- The small valve seat that lets air to an air valve's drive piston when a coil lifts its armature.
- Datum: the mounting face, x outward, y from the main spool's axis.
- Mounting face: supply at y −10, output at y −1.8. A 1 mm gasket, 3.6 × 11.8 mm, leads supply to y −8.5 and brings output from y −5.9. M2 threads behind at (y, z) (−15, −4.4), (−2, 4.4). The override button's loose 1 mm pin ends flush at (−15.4, −1.8), and the body must shut it in.
- Coil side, axis y −8.5: 1 mm steel pole plate with 1.5 mm holes at (−15, 4.4), (−2, −4.4), to be held on before mounting; O-ring 7.2 × 1 between. The yoke's two staked tabs, 1 × 3.6 mm, stand 0.5 mm out of the plate toward the body at (−15.3, 0), (−1.7, 0).
- Armature: 6.5 mm head with a 1.6 mm rubber pad, face 4 mm from the pole plate when shut, lift 0.2 mm, spring 0.43 N.
- Housing: slides over, room 13.4 mm wide from y −22.4 to 1, with a 4 mm keyway at y −22.4; two M1.6 screws enter there at x 2.1, z ±5.1.
- 7 bar; 200,000 a year.

Everything serves the seat. Its orifice is 0.4 mm and its rim 0.6 mm, so 7 bar lifts with 0.2 N, less than half the spring's 0.43 N. A polished insert and its pin mould the seat, and no tool touches it afterwards: a burr would leak.

The seat stands 3 mm from the mounting face and 0.8 mm above the floor of a 7 mm room, in which the armature's head moves freely. With the 4 mm to the pole plate, the body is 7 mm thick. A 1 mm hole at y −5.9 takes the output back to the gasket.

Recesses for gasket and O-ring are 0.75 mm deep, so each 1 mm section is squeezed by 25% while the hard faces meet.

Two 1.58 mm pegs press into the pole plate's 1.5 mm holes and hold the unit together until the screws go in. A nose fits the housing's keyway.

PBT-GF30 stays stable in warm air. Pockets at both ends thin the thick places and make room for the yoke's tabs. They open toward the coil, so the mounting face still covers the button's pin. Only the M1.6 screws' holes are drilled.

CAD program (build123d, mm):

```python
"""Pilot body."""

from build123d import *

TAP_DRILL = {1.6: 1.25, 2: 1.6, 3: 2.5, 4: 3.3}
DRAFT = 0.5
PASSAGE_Y = -10
PILOT_OUT_Y = -1.8
COIL_Y, PILOT_L, PILOT_W, ROOM_D, ROOM_FLOOR = -8.5, 7, 13.2, 7, 2.2
SEAT_X = 3
ORIFICE = 0.4
ORIFICE_L = 1
SEAT_D = 0.6
ROOM_OUT_Y, FACE_SEAL, M2_CLEAR = COIL_Y + 2.6, 0.75, 2.3
PILOT_SCREWS = [(COIL_Y - 6.5, -4.4), (COIL_Y + 6.5, 4.4)]
PEGS, PEG_HOLE = [(y, -z) for y, z in PILOT_SCREWS], 1.5
SHEET = 1
ROOM_FRONT, ROOM_BACK, KEY = -22.4, 1, 4
SMALL_SCREW_X = 2.1
SMALL_SCREW_Z = 5.1
X = Vector(1, 0, 0)
Y = Vector(0, 1, 0)


def turned(profile):
    """An outline of (x, radius) revolved about x."""
    with BuildPart() as part:
        with BuildSketch():
            Polygon(*profile, align=None)
        revolve(axis=Axis.X)
    return part.part


def rod(start, way, d, length):
    return Solid.make_cylinder(d / 2, length, Plane(start, z_dir=way))


def pocket(start, way, width, height, depth, radius=0.6, angle=DRAFT):
    """A drafted prism with round corners; width lies along x, or along y if x is its way."""
    with BuildPart() as part:
        with BuildSketch():
            RectangleRounded(width, height, radius)
        extrude(amount=depth)
        draft(part.faces().filter_by(Axis.Z, reverse=True), Plane.XY, angle)
    return Plane(start, x_dir=Y if way.X else X, z_dir=way) * part.part


def coring(start, way, width, height, depth, radius=0.8, angle=DRAFT):
    """A pocket with a rounded floor."""
    with BuildPart() as part:
        add(pocket(start, way, width, height, depth, radius, angle))
        fillet(part.faces().sort_by(Axis(start, way))[-1].edges(), 0.5)
    return part.part


def hole(at, way, d, depth):
    return {"at": list(at), "along": list(way), "d": d, "depth": depth}


def tapped(at, way, size, length, depth):
    return hole(at, way, TAP_DRILL[size], depth) | {"tap": size, "tap_depth": length}


def drilled(holes):
    """What drills and taps take away."""
    cuts = []
    for h in holes:
        r, depth = h.get("ream", h["d"]) / 2, h["depth"]
        mouth = [(0, h["tap"] / 2), (h["tap_depth"], h["tap"] / 2), (h["tap_depth"], r)] if "tap" in h else [(0, r)]
        cuts.append(Plane(h["at"], z_dir=h["along"]) * Rot(0, -90, 0) * turned([(0, 0), *mouth, (depth, r), (depth + 0.6 * r, 0)]))
    return cuts


def pilot_seal_line(grow=0):
    with BuildSketch() as line:
        with Locations(((PASSAGE_Y + PILOT_OUT_Y) / 2, 0)):
            SlotCenterToCenter(PILOT_OUT_Y - PASSAGE_Y, 3.6 + 2 * grow)
    return line.sketch


def pilot_moulding():
    with BuildPart() as part:
        add(pocket((0, (ROOM_FRONT + ROOM_BACK - 0.2) / 2, 0), X, ROOM_BACK - 0.2 - ROOM_FRONT, PILOT_W, PILOT_L))
        add(pocket((0, ROOM_FRONT, 0), X, KEY - 0.3, KEY - 0.2, PILOT_L))
        extrude(Plane.YZ * pilot_seal_line(0.15), FACE_SEAL, mode=Mode.SUBTRACT)
        seat = [(0, 0), (0, 0.5), (SEAT_X - ORIFICE_L - 0.3, 0.5), (SEAT_X - ORIFICE_L, ORIFICE / 2), (SEAT_X, ORIFICE / 2), (SEAT_X, SEAT_D / 2), (ROOM_FLOOR, 1.2)]
        room = [(ROOM_FLOOR, ROOM_D / 2 - 0.05), (PILOT_L - FACE_SEAL, ROOM_D / 2), (PILOT_L - FACE_SEAL, 4.75), (PILOT_L, 4.75), (PILOT_L, 0)]
        add([Pos(0, COIL_Y, 0) * turned(seat + room), rod((0, ROOM_OUT_Y, 0), X, 1, SEAT_X)], mode=Mode.SUBTRACT)
        add([rod((0, y, z), X, M2_CLEAR, PILOT_L) for y, z in PILOT_SCREWS], mode=Mode.SUBTRACT)
        add([coring((PILOT_L, -17.8, 0.2), -X, 6.6, 5, 5.4), coring((PILOT_L, -1.5, -0.4), -X, 2.2, 4.8, 4.8)], mode=Mode.SUBTRACT)
        add([rod((PILOT_L, y, z), X, PEG_HOLE + 0.08, SHEET - 0.05) for y, z in PEGS])
        chamfer(part.edges().group_by(Axis.X)[-1], 0.15)
    return part.part


PILOT_HOLES = [tapped((SMALL_SCREW_X, ROOM_FRONT, z), Y, 1.6, 4.6, 5.2) for z in (SMALL_SCREW_Z, -SMALL_SCREW_Z)]

with BuildPart() as part:
    add(pilot_moulding())
    add(drilled(PILOT_HOLES), mode=Mode.SUBTRACT)

result = part.part
```
